Each arm joins a drone's body to a folding leg, and also takes a landing foot. Put the datum on the fold axis, x outward, y across, z up. The body's box floor rests on the arm at z = 12.5, with screws at x -87 and -74 and a locating slot of 8.6 × 7.6 mm at x -79, y -11.5. A lower plate meets it at z = -69, with an M3 screw at x -78.5, y -9. The leg's fork leaves y -17 to 16 free, and its stop lands on the arm's top. Inside goes a servo, 40.5 × 20 × 24 mm, with its shaft on the fold axis 10.25 mm from the case's end and four screws on 49 × 10 mm. Opposite the horn sits a pivot stub, 12 mm in diameter, with a 17 mm hexagon flange. Lift is 13 N at x 81; a landing puts 45 N on the foot, a rubber buffer with an M3 stud. Eight a year, for dry use.

Lift makes 13 N × 0.16 m = 2.1 N m at the lower screw's station. Spread over the 81.5 mm between box floor and lower plate, that is only 26 N top and bottom. So the arm is a beam with a truss under it.

The beam is 30 mm wide and 25 mm high. The servo's 20.5 mm pocket leaves 2.25 mm above and below. The truss is 12 mm thick and flush with one side of the beam. The arm prints in PETG on that side, with pockets opening upward and layers running along the bending load.

The foot screws in at x = -30, directly under the 10 mm post between the truss's two windows, so a landing goes straight up into the beam. A hexagonal recess in the pocket's floor keys the pivot stub, and the servo shuts it in. Behind the servo the beam is an open channel, into which its lead drops through a slot. A tenon on top finds the box's slot.

The part in CadQuery (millimetres):

```python
"""Arm. Beam with the fold servo in its end, on a truss whose toe takes the landing foot."""

import math

import cadquery as cq

HINGE_R = 125  # centre of the body to the fold axis
INSERT_HOLE_L = 6.5
M3_INSERT_D = 4
LEAD_IN = 0.5
PIVOT_FLANGE_AF = 17
PIVOT_FLANGE_T = 1.5
PIVOT_HUB_D = 12
PIVOT_HUB_PLAY = 0.2
BEAM_W, BEAM_H, BEAM_ROOT, BEAM_NOSE, NOSE_CHAMFER, BEAM_WALL = 30, 25, -92, 19.5, 2, 2.3
HOLLOW_FROM, HOLLOW_TO = -68, -40
LEAD_SLOT_W, GROMMET_WAY_D = 3.2, 6  # open way for the servo's lead
TRUSS_T, TRUSS_ROOT, TRUSS_LOW, TRUSS_END, TRUSS_KNEE, MEMBER = 12, -83, -69, 3, -44, 8
TOE_X, TOE_W, WINDOW_ROUND = -30, 12, 2
INNER_WINDOW, OUTER_WINDOW = (-74, -35, -62), (-25, -4, -37)  # from x, to x, sill
TOP_SCREWS_R = (38, 51)
TENON_R = 46
TENON_L = 8
TENON_W = 7
TENON_H = 2.6
TENON_Y = (TENON_W - BEAM_W) / 2
TRUSS_Y = (TRUSS_T - BEAM_W) / 2
POST_X = (TRUSS_ROOT + INNER_WINDOW[0]) / 2
SERVO_L = 40.5
SERVO_W = 20
SERVO_NOSE = 10.25
SERVO_PLAY = 0.25
SERVO_BASE_Y = -10.5
TAB_Y = 6
TAB_L = 54.5
SERVO_HOLES = (49, 10)
SERVO_X = SERVO_NOSE - SERVO_L / 2
POCKET_Y = SERVO_BASE_Y - SERVO_PLAY
PIVOT_WALL = POCKET_Y + BEAM_W / 2

under, rear = -BEAM_H / 2, cq.Workplane("XZ", origin=(0, -BEAM_W / 2, 0))
pocket_h = SERVO_W + 2 * SERVO_PLAY

beam = (
    rear.moveTo((BEAM_ROOT + BEAM_NOSE) / 2, 0)
    .rect(BEAM_NOSE - BEAM_ROOT, BEAM_H)
    .extrude(-BEAM_W)
    .edges("|Y and >X")
    .chamfer(NOSE_CHAMFER)
)

toe = TOE_X + TOE_W / 2
truss = (
    rear.polyline([
        (TRUSS_ROOT, under),
        (TRUSS_ROOT, TRUSS_LOW),
        (toe, TRUSS_LOW),
        (toe, TRUSS_KNEE - MEMBER),
        (TRUSS_END, TRUSS_KNEE),
        (TRUSS_END, under),
    ])
    .close()
    .extrude(-TRUSS_T)
    .edges("|Y")
    .filter(lambda e: TRUSS_KNEE - MEMBER - 1 < e.Center().z < TRUSS_KNEE + 1)
    .fillet(WINDOW_ROUND * 2)
)
for x0, x1, sill in (INNER_WINDOW, OUTER_WINDOW):
    window = (
        rear.moveTo((x0 + x1) / 2, (sill + under) / 2)
        .rect(x1 - x0, under - sill)
        .extrude(-TRUSS_T)
        .edges("|Y and <Z")
        .fillet(WINDOW_ROUND)
    )
    truss = truss.cut(window)

tenon = (
    cq.Workplane(origin=(TENON_R - HINGE_R, TENON_Y, BEAM_H / 2))
    .box(TENON_L, TENON_W, TENON_H, centered=(True, True, False))
    .faces(">Z")
    .edges()
    .chamfer(LEAD_IN)
)
arm = beam.union(truss).union(tenon)

# Servo pocket and the recess for its tabs, four holes on 49 x 10
for length, floor_y in ((SERVO_L, POCKET_Y), (TAB_L, TAB_Y)):
    arm = arm.cut(
        cq.Workplane(origin=(SERVO_X, floor_y, 0))
        .box(length + 2 * SERVO_PLAY, BEAM_W, pocket_h, centered=(True, False, True))
    )

# The beam is a channel. The servo's grommet and lead drop into an open slot that leads to it.
hollow = (
    cq.Workplane(origin=(HOLLOW_FROM, BEAM_WALL - BEAM_W / 2, 0))
    .box(HOLLOW_TO - HOLLOW_FROM, BEAM_W, BEAM_H - 2 * BEAM_WALL, centered=(False, False, True))
    .edges("|Y")
    .fillet(WINDOW_ROUND)
)
pocket_floor = cq.Workplane("XZ", origin=(0, POCKET_Y, 0))
grommet_way = (
    pocket_floor.moveTo(SERVO_NOSE - SERVO_L - SERVO_PLAY, 0)
    .circle(GROMMET_WAY_D / 2)
    .extrude(-BEAM_W)
)
lead_slot = pocket_floor.moveTo(HOLLOW_TO, 0).rect(SERVO_L / 2, LEAD_SLOT_W).extrude(-BEAM_W)
arm = arm.cut(hollow).cut(grommet_way).cut(lead_slot)

servo_inserts = (
    cq.Workplane("XZ", origin=(SERVO_X, TAB_Y, 0))
    .rarray(*SERVO_HOLES, 2, 2)
    .circle(M3_INSERT_D / 2)
    .extrude(INSERT_HOLE_L)
)
top_inserts = (
    cq.Workplane(origin=(0, 0, BEAM_H / 2))
    .pushPoints([(r - HINGE_R, 0) for r in TOP_SCREWS_R])
    .circle(M3_INSERT_D / 2)
    .extrude(-INSERT_HOLE_L)
)
truss_inserts = (
    cq.Workplane(origin=(0, 0, TRUSS_LOW))
    .pushPoints([(x, TRUSS_Y) for x in (POST_X, TOE_X)])
    .circle(M3_INSERT_D / 2)
    .extrude(INSERT_HOLE_L)
)
arm = arm.cut(servo_inserts).cut(top_inserts).cut(truss_inserts)

# Seat of the pivot hub, whose flange lies between this wall and the servo
corner_r = (PIVOT_FLANGE_AF + PIVOT_HUB_PLAY) / 2 / math.cos(math.pi / 6)
flange_seat = (
    pocket_floor.polyline([
        (corner_r * math.cos(i * math.pi / 3), corner_r * math.sin(i * math.pi / 3))
        for i in range(6)
    ])
    .close()
    .extrude(PIVOT_FLANGE_T)
)
hub_hole = pocket_floor.circle((PIVOT_HUB_D + PIVOT_HUB_PLAY) / 2).extrude(PIVOT_WALL)
arm = arm.cut(flange_seat).cut(hub_hole)

result = arm
```
